Two positions of a sliding plate are each confirmed by an inductive switch, and this part holds one switch. The switch is M8 x 1, 30 mm long, with a range of 2 mm and one lock nut. Take the origin on the machine's base, midway between two M4 screws that rise 9.5 mm through it at y = ±8. The edge of the sliding plate passes along y at x = 7, between 26 and 34 mm above the base. The switch must look at it squarely, with a gap of about 1 mm that can be set. There is free space behind, toward -x. Apart from the pull of a thin cable there is no load. The yearly need is 80.

The edge's mid-height is 30 mm, so that is where the switch's axis goes. A bent sheet angle would do, but it would need a second nut and its bend would set the switch's angle. A milled 6061 block, 10 mm thick, 28 wide and 40 high, stands square on its own foot.

The 8 mm hole is threaded M8 x 1 through the full 10 mm. One turn of the switch changes the gap by 1 mm, and the single lock nut behind holds it. The block's front lies at x = 5, 2 mm clear of the moving edge, and the switch's face stands 1 mm in front of it.

The two M4 threads are 11 mm deep for the 9.5 mm of screw. With their drill run-on they end at 12.4 mm, well below the switch's hole, which starts at 26 mm.

The model, in FreeCAD:

```python
"""Sensor bracket. The origin lies at the foot of its rear face, so every x is 5 more here than from the brief's datum."""

import FreeCAD as App
import Part
from FreeCAD import Vector

UP = Vector(0, 0, 1)
FRONT = Vector(1, 0, 0)
PITCH = {3: 0.5, 4: 0.7, 5: 0.8, 6: 1.0, 8: 1.25}
SENSOR_D = 8
LENGTH = 750
FOOT_H = 45
BASE_T = 20
DECK_T = 10
Z_BASE = FOOT_H + BASE_T
Z_DECK = Z_BASE + DECK_T
TOWER_Y0 = 420
TOWER_Y = (TOWER_Y0 + LENGTH) / 2
SHUTTLE_Y = 306
SHUTTLE_RANGE = (-156, 304)
SHUTTLE_T = 8
BLOCK_L = 60
BLOCK_H = 16
Z_SHUTTLE = Z_DECK + BLOCK_H
MOTOR_Y = 85
IDLER_Y = 715
BRACKET_T = 10
HOME_Y, STATION_Y = SHUTTLE_Y + SHUTTLE_RANGE[0], TOWER_Y + BLOCK_L / 2 - 2  # the second switch trips 2 before the plate reaches its second position
BRACKET_FEET = {MOTOR_Y: 20, IDLER_Y: 8, HOME_Y: 8, STATION_Y: 8}  # middle: half the screws' spacing


def drill(shape, points, way, d, depth):
    return shape.cut([Part.makeCylinder(d / 2, depth, point, way) for point in points])


def tap(shape, points, way, m, depth):
    """A blind thread, with the tapping drill's run-on under it."""
    shape = drill(shape, points, way, m, depth)
    return drill(shape, points, way, m - PITCH[m], depth + 2 * PITCH[m])


def upright_bracket(half, high, feet):
    plate = Part.makeBox(BRACKET_T, 2 * half, high, Vector(0, -half, 0))
    corners = [e for e in plate.Edges
               if abs(e.CenterOfMass.z - high) < 1e-6 and abs(abs(e.CenterOfMass.y) - half) < 1e-6]
    plate = plate.makeFillet(4, corners)
    return tap(plate, [Vector(BRACKET_T / 2, s * feet, 0) for s in (-1, 1)], UP, 4, 11)


z = Z_SHUTTLE + SHUTTLE_T / 2 - Z_BASE
p = upright_bracket(14, z + 10, BRACKET_FEET[HOME_Y])
p = drill(p, [Vector(0, 0, z)], FRONT, SENSOR_D, BRACKET_T)

result = p
Part.show(result)
```
